The upper shell of an inspection quadcopter protects its electronics and passes a payload's weight to the frame. Datum: craft centre at the arms' top face; x left, y aft, z up, mm.

- Frame plate, top at z = 2, M3 threads at (±34.5, 0). A 0.2 kg payload's saddle sits on these points: 5.7 N in a full climb.
- Lower shell: meets at z = -6, 86.6 wide at y = -20, 80.6 at 75, then 73.6 at 104. M3 screws rise from it at (±15.5, 104.3).
- Arm seats leave at 35° to x, 19 to 25 wide, up to z = 2.
- Nose cowl: ends under the front edge, y = -49 at the sides. Air enters there.
- Inside: screw heads to z = 12.7 at (±15.25, ±15.25); a 6 W transmitter, 33 square at (0, 68), to z = 7.5, needs an air outlet.
- Tail face, y = 113: antennas 9.4 across at (±26, z -6.7), USB plug at z = 1.5, switch at z = -6.
- No mould budget; 200 a year.

With 200 a year and no money for a mould, the cover is printed in PA12 powder with a 1.6 mm wall. It is open below, so loose powder falls out.

The payload must not rest on a thin skin. Round each shoulder screw a boss 9.4 mm across reaches down to the frame plate, so the 2.9 N a side goes straight through. The screws are countersunk, which gives the saddle a seat.

At the tail, two 8 mm bosses run up into the roof and take brass inserts from below, so no screw shows on top there.

A sunken panel runs along the spine, with three slots in each of its side walls. They lie between y = 34 and 92, over and around the transmitter, and let out the air that enters at the front lip.

The arm seats get openings with at least 0.3 mm of clearance. The antennas' 10 mm holes and the switch's opening are shared with the lower shell, so the cover lifts straight off.

CAD program (CadQuery, mm):

```python
"""Cover."""

import math
import cadquery as cq

QUADRANTS = [(-1, -1), (1, -1), (1, 1), (-1, 1)]  # front right, front left, rear left, rear right
SIDES = (-1, 1)
M3_LOOSE = 3.5
INSERT_HOLE = 4
INSERT_DEPTH = 6
BOSS_D = 8
HEAD_ROOM = 6.2
LEAD_IN = 0.4
SCREW_BOSS_D = HEAD_ROOM + 3.2
COUNTERSINK = 6.72
ARM_ANGLE, ARM_T = 35, 4
ARM_EDGE, STUB_END, STUB_EDGE, STUB_FLARE = -8, 80, 11, (60, 16.6)
PLATE_T = 2
DECK = PLATE_T
MAIN_UNDER = -ARM_T - PLATE_T
SHOULDER_SCREWS = [(s * 34.5, 0) for s in SIDES]  # they hold the cover, and a payload's saddle over it
TAIL_SCREWS = [(s * 15.5, 104.3) for s in SIDES]
WALL, GAP, SEAM, EDGE_R = 1.6, 0.3, MAIN_UNDER, 0.8
BEAM, BEAM_AT, BEAM_FALL = 43.3, -20, 0.00033  # half width at the seam, where it is widest, and its taper
EAVE = 5
COVER_FRONT = -49.4
STEP_Y = 76
TAIL_END = 113.3
ROOF = [(-52, 15.3, 19.9, 15.2), (-20, 16, 18.6, 15.7), (12, 16.5, 16.6, 16), (44, 16.4, 14.6, 15.6), (78, 15.3, 12.6, 14.3), (116, 12.1, 12.4, 11.7)]
LIP = [(19.6, -38.9, 15.4), (0, -38.9, 15.4), (42.4, COVER_FRONT, 4.9)]
TAIL_FACET = [(36, 103.7, 3), (14.4, 113.2, 11.6), (36, 104.2, -16)]
SPINE_WALL = [(24.9, -4.6, 12), (14.6, 113, 11.6), (27.6, -3, 6.3)]
SHOULDER = [[(27.6, -3, 6.4), (19.5, 87, 6.2), (42.2, -14, 4.7)], SPINE_WALL, [(24.6, -5, 11.8), (28, -3.4, 6.3), (42.2, -14.6, 4.8)]]
STEP_FACET = [(39.1, STEP_Y, 4.5), (19.5, 86.8, 6.3), (39.1, STEP_Y - 0.5, SEAM)]
TAIL_SHOULDER = [[(36, 104, 2.6), (18, 110, 3.8), (37.4, STEP_Y, 2.9)], SPINE_WALL, STEP_FACET]
TAIL_SIDE = [(36, 104, 2.6), (37.5, STEP_Y, 2.9), (36.8, 104, SEAM)]
SPINE_PANEL = [(96, 10.3, 6.2), (76, 12.2, 7.9), (55, 13.7, 9.5), (34, 14.8, 10.9), (8, 16.6, 12.4)]
SPINE_SLOTS = [(92, 76), (71.5, 55.2), (51, 34.4)]
PANEL_CROWN, SLOT_W, SLOT_IN = 1, 3.2, 1.2
ANTENNAS = [(s * 26, -6.7) for s in SIDES]  # x, z
ANTENNA_HOLE = 10
SMA_WALL = (96, 99)
PORT_Z, SWITCH_Z, PAYLOAD_Z = 1.5, SEAM, -12.2
TAIL_OPENINGS = [(PORT_Z, 13, 7.2), (SWITCH_Z, 8, 3.8), (PAYLOAD_Z, 11, 5.6)]  # z, width and height


def polar(u, v, sx=1, sy=1):
    """A point of an arm in the craft's plan."""
    c, s = math.cos(math.radians(ARM_ANGLE)), math.sin(math.radians(ARM_ANGLE))
    return sx * (u * c - v * s), sy * (u * s + v * c)


def beam(y):
    return BEAM - BEAM_FALL * (y - BEAM_AT) ** 2


def between(rows, y, column):
    """A size of a table at y, between its rows."""
    a, b = min(zip(rows, rows[1:]), key=lambda pair: abs(pair[0][0] - y) + abs(pair[1][0] - y))
    return a[column] + (b[column] - a[column]) * (y - a[0]) / (b[0] - a[0])


def both(half):
    """The corners of a symmetric outline from those of its left half."""
    return [*half, *((-c[0], *c[1:]) for c in reversed(half) if c[0])]


def outline(workplane, corners, inset=0.0):
    """A closed wire through corners (x, y) or (x, y, radius), its sides moved in by inset."""
    points = [cq.Vector(*c[:2]) for c in corners]
    turn = math.copysign(1, sum(a.cross(b).z for a, b in zip(points, points[1:] + points[:1])))
    bends = []
    for k, (p, c) in enumerate(zip(points, corners)):
        a, b = (p - points[k - 1]).normalized(), (points[(k + 1) % len(points)] - p).normalized()
        p = p + cq.Vector(0, 0, turn).cross(a + b) * (inset / (1 + a.dot(b)))
        r = max(c[2] - inset * math.copysign(1, turn * a.cross(b).z), 0.4) if c[2:] and c[2] else 0
        run = r * a.cross(b).Length / (1 + a.dot(b))
        bends.append((p - a * run, p + b * run, r))
    wire = workplane.moveTo(bends[-1][1].x, bends[-1][1].y)
    for start, end, r in bends:
        wire = wire.lineTo(start.x, start.y)
        if r:
            wire = wire.tangentArcPoint((end.x, end.y), relative=False)
    return wire.close()


def across(y):
    """The workplane across the craft at y, with x and z as its axes."""
    return cq.Workplane("XZ", origin=(0, y, 0))


def crown(height, x, z):
    """The corner whose rounding gives an arc of that height between (-x, z) and (x, z)."""
    peak = z + 1.7 * (height - z)
    return 0, peak, 0.8 * x * math.hypot(x, peak - z) / (peak - z)


def facet(points, inside, inset=0.0):
    """The plane through three points that looks away from a point inside, moved in by inset."""
    a, b, c = (cq.Vector(*p) for p in points)
    normal = (b - a).cross(c - a).normalized()
    if normal.dot(a - cq.Vector(*inside)) < 0:
        normal = normal * -1
    return cq.Plane(a - normal * inset, b - a, normal)


def behind(body, plane):
    """What is left of a body behind a plane."""
    return body.cut(cq.Workplane(plane).rect(500, 500).extrude(500))


def trimmed(body, facets, inside, inset=0.0, sides=SIDES):
    """What is left of a body behind the facets, on both sides of the craft."""
    for points in facets:
        for side in sides if all(p[0] for p in points) else (1,):
            body = behind(body, facet([(side * x, y, z) for x, y, z in points], (side * inside[0], *inside[1:]), inset))
    return body


def block(x0, x1, y0, y1, z0, z1):
    return cq.Workplane("XY", origin=(x0, y0, z0)).box(x1 - x0, y1 - y0, z1 - z0, centered=False)


def lofted(sections):
    return cq.Workplane(obj=cq.Solid.makeLoft([s.val() for s in sections]))


def panel(rows, grow=0.0):
    """A sunken panel with a crowned floor and flared walls; its deep end slopes."""
    (y0, z0, _), way = rows[0], math.copysign(1, rows[0][0] - rows[1][0])
    rows = [(y0 + way * 9, between(rows, y0 + way * 9, 1), between(rows, y0 + way * 9, 2)), *rows[1:]]
    trough = lofted([outline(across(y), both([crown(z + PANEL_CROWN, x, z), (x, z), (x + 6.6, z + 6)]), -grow) for y, z, x in rows])
    run = 1.9 if way > 0 else 1.2
    end = [[(5, y0, z0 + 0.6), (0, y0, z0 + 0.6), (5, y0 + way * 2 * run, z0 + 2.6)]]
    x, y = between(rows, y0, 2), y0 - way * 0.8
    corner = [[(x - 1.4, y, z0), (x + 0.4, y - way * 1.6, z0), (x + 0.6, y + way * 2 * run, z0 + 2.2)]]
    return trimmed(trough, end + corner, (0, rows[2][0], z0 + 4), -grow)


def panel_slots(rows, slots):
    """The vents in a panel's two walls."""
    cuts = []
    for ends in slots:
        foot = [(between(rows, y, 2) - SLOT_IN, y) for y in ends]
        corners = [*foot, *((x + SLOT_W, y) for x, y in reversed(foot))]
        level = cq.Workplane("XY", origin=(0, 0, between(rows, ends[0], 1) - 4))
        cuts.append(outline(level, corners).extrude(12).mirror("YZ", union=True))
    return cuts


def roof(wall=0.0):
    sections = [outline(across(y), both([crown(top, x, z), (x, z, 8), (beam(y) - 1, EAVE, EDGE_R), (beam(y) + 0.4, SEAM - 4.5)]), wall) for y, top, x, z in ROOF]
    body = lofted(sections).intersect(block(-50, 50, -60, TAIL_END - wall, -20, 30))
    body = trimmed(body, [TAIL_FACET], (0, 0, 0), wall)
    room = block(8, 60, -30, 125, -20, 30)
    for facets, inside in ((SHOULDER, (35, 40, 15)), (TAIL_SHOULDER, (35, 100, 15)), ([TAIL_SIDE, STEP_FACET], (50, 100, 0))):
        body = body.cut(trimmed(room, facets, inside, -wall, (1,)).mirror("YZ", union=True))
    return body.cut(panel(SPINE_PANEL, wall))


def tail_openings():
    """For the service port, the power switch and the payload socket."""
    return [outline(across(TAIL_END + 1), both([(w / 2, z + h / 2, 1.2), (w / 2, z - h / 2, 1.2)])).extrude(1 + WALL + GAP) for z, w, h in TAIL_OPENINGS]


cover = roof().cut(roof(WALL))
cover = cover.intersect(block(-50, 50, COVER_FRONT, 120, SEAM + GAP / 2, 30))
cover = behind(cover, facet(LIP, (0, 0, 0)))
for slot in panel_slots(SPINE_PANEL, SPINE_SLOTS):
    cover = cover.cut(slot)
for sx, sy in QUADRANTS:  # the stubs' openings; the front ones run out at the corner
    more = 3 * (sy < 0)
    way = [polar(u, v, sx, sy) for u, v in ((36, ARM_EDGE), (STUB_END, ARM_EDGE), (STUB_END, STUB_EDGE + more), (STUB_FLARE[0], STUB_FLARE[1] + more))]
    cover = cover.cut(outline(cq.Workplane("XY", origin=(0, 0, SEAM)), way, -GAP).extrude(DECK + GAP - SEAM))
cover = cover.cut(across(TAIL_END).pushPoints(ANTENNAS).circle(ANTENNA_HOLE / 2).extrude(TAIL_END - SMA_WALL[1]))

deck = cq.Workplane("XY", origin=(0, 0, DECK))
eave = cq.Workplane("XY", origin=(0, 0, EAVE))
cover = cover.union(deck.pushPoints(SHOULDER_SCREWS).circle(SCREW_BOSS_D / 2).extrude(EAVE - DECK - 0.4))
cover = cover.cut(eave.pushPoints(SHOULDER_SCREWS).circle((COUNTERSINK + GAP) / 2).extrude(EAVE))
cover = (
    cover.copyWorkplane(cq.Workplane("XY", origin=(0, 0, EAVE)))
    .pushPoints(SHOULDER_SCREWS)
    .cskHole(M3_LOOSE, COUNTERSINK, 90, EAVE)
)

# two bosses run up into the spine's wall and roof
bosses = (
    cq.Workplane("XY", origin=(0, 0, SEAM))
    .pushPoints(TAIL_SCREWS)
    .circle(BOSS_D / 2)
    .extrude(ROOF[-1][1] - SEAM)
    .intersect(roof(WALL / 2))
)
cover = (
    cover.union(bosses)
    .copyWorkplane(cq.Workplane("YX", origin=(0, 0, SEAM)))
    .pushPoints([(y, x) for x, y in TAIL_SCREWS])
    .cskHole(INSERT_HOLE, INSERT_HOLE + 2 * LEAD_IN, 90, INSERT_DEPTH)
)
for opening in tail_openings():
    cover = cover.cut(opening)

result = cover
```
